This part holds a rover's upright battery against a wall, yet lets it slide out downward for exchange. Measure from the wall's face and the battery's middle. The pack is 70 mm wide and 150 high, its edges are rounded to 4 mm under a PVC sleeve, and its far side stands 34 mm from the wall once the foam behind it is squeezed. Two M3 threads in the wall lie 45 mm either side of the middle, 87 mm above the pack's base. A radio begins 53 mm from the wall. The pack weighs 0.62 kg and pulls away from the wall with up to 30 N on rough ground; its weight rests on a hatch below. Two are needed a year.

A hat-shaped strip wraps three sides of the pack and leaves top and bottom open, so the battery can drop straight out. It is laser-cut from 1.21 mm 5052 and takes four square bends, the feet first.

Inside, the hat is 70.4 mm wide, which leaves 0.2 mm on each side of the pack. Its depth is 34 mm, so the pack squeezes the foam by the intended amount as it slides in. The outside stands 35.2 mm from the wall, well short of the radio.

The strip is 24 mm wide. If 30 N spreads over its 70 mm span, the bending stress is about 263 / 5.9 = 45 MPa, roughly a quarter of the sheet's yield strength. The feet reach 6 mm past the screws, and their 4 mm holes allow for the scatter of four bends.

The pack's sleeve slides and shakes against the strip's long edges. Left square from the laser, they can cut through to the cells, so the strip's whole rim is rounded to 0.3 mm on the pack's side before bending. The blank is the same either way up, so it must be bent with its rounded face inside the hat.

CAD program (build123d, mm):

```python
"""Battery strap. The origin is the middle of the crown's outer face; Z points to the wall, which the feet meet at 35.21, and X points up."""

from math import radians
from build123d import *

K_FACTOR = 0.38
EDGE_BREAK = 0.3
SHEET_T = 1.21
BATTERY = (70, 32, 150)
PAD_FITTED = 2
STRAP_W = 24
STRAP_X = 45


def allowance(t, angle=90):
    """Every bend has an inside radius of one thickness."""
    return radians(abs(angle)) * (1 + K_FACTOR) * t


def setback(t):
    """From the outside of a square bend to its bend line."""
    return 2 * t - allowance(t) / 2


def fold(blank, t, bends, base):
    """Bends a blank about lines along X, given as (y, angle) in rising order; leg number base stays flat."""
    place, start, legs, solids = Location(), -500, [], []
    for y, angle in [*bends, (500, 0)]:
        end = y - allowance(t, angle) / 2
        faces = (blank & Pos(0, (start + end) / 2) * Face.make_rect(1000, end - start)).faces()
        legs.append(place)
        solids += [(place, Solid.extrude(face, (0, 0, t))) for face in faces]
        if angle:
            edges = [face.edges().sort_by(Axis.Y)[-1] for face in faces]
            centre = Vector(0, end, 2 * t if angle > 0 else -t)
            solids += [(place, Solid.revolve(Face.extrude(edge, (0, 0, t)), abs(angle), Axis(centre, (angle, 0, 0)))) for edge in edges]
            place = place * Pos(centre) * Rot(angle, 0, 0) * Pos(-centre) * Pos(0, -allowance(t, angle))
        start = y + allowance(t, angle) / 2
    add([legs[base].inverse() * place * solid for place, solid in solids])


def punch(points, d):
    with Locations(*points):
        Circle(d / 2, mode=Mode.SUBTRACT)


STRAP_CROWN = BATTERY[0] / 2 + 0.2 + SHEET_T - setback(SHEET_T)
STRAP_FOOT = STRAP_CROWN + BATTERY[1] + PAD_FITTED + SHEET_T - 2 * setback(SHEET_T)
STRAP_BENDS = [(-STRAP_FOOT, -90), (-STRAP_CROWN, 90), (STRAP_CROWN, 90), (STRAP_FOOT, -90)]


def battery_strap_blank():
    hole = STRAP_FOOT - setback(SHEET_T) + STRAP_X - BATTERY[0] / 2 - 0.2
    with BuildSketch() as blank:
        RectangleRounded(STRAP_W, 2 * hole + 12, 3)
        punch([(0, hole), (0, -hole)], 4)
    return blank.sketch


with BuildPart() as strap:
    fold(battery_strap_blank(), SHEET_T, STRAP_BENDS, 2)
    inside = strap.faces().filter_by(Plane.XY).sort_by(Axis.Z)[1]
    fillet(inside.edges().filter_by(Axis.Y), EDGE_BREAK)  # follows the bends round the whole rim on the pack's side

result = strap.part
```
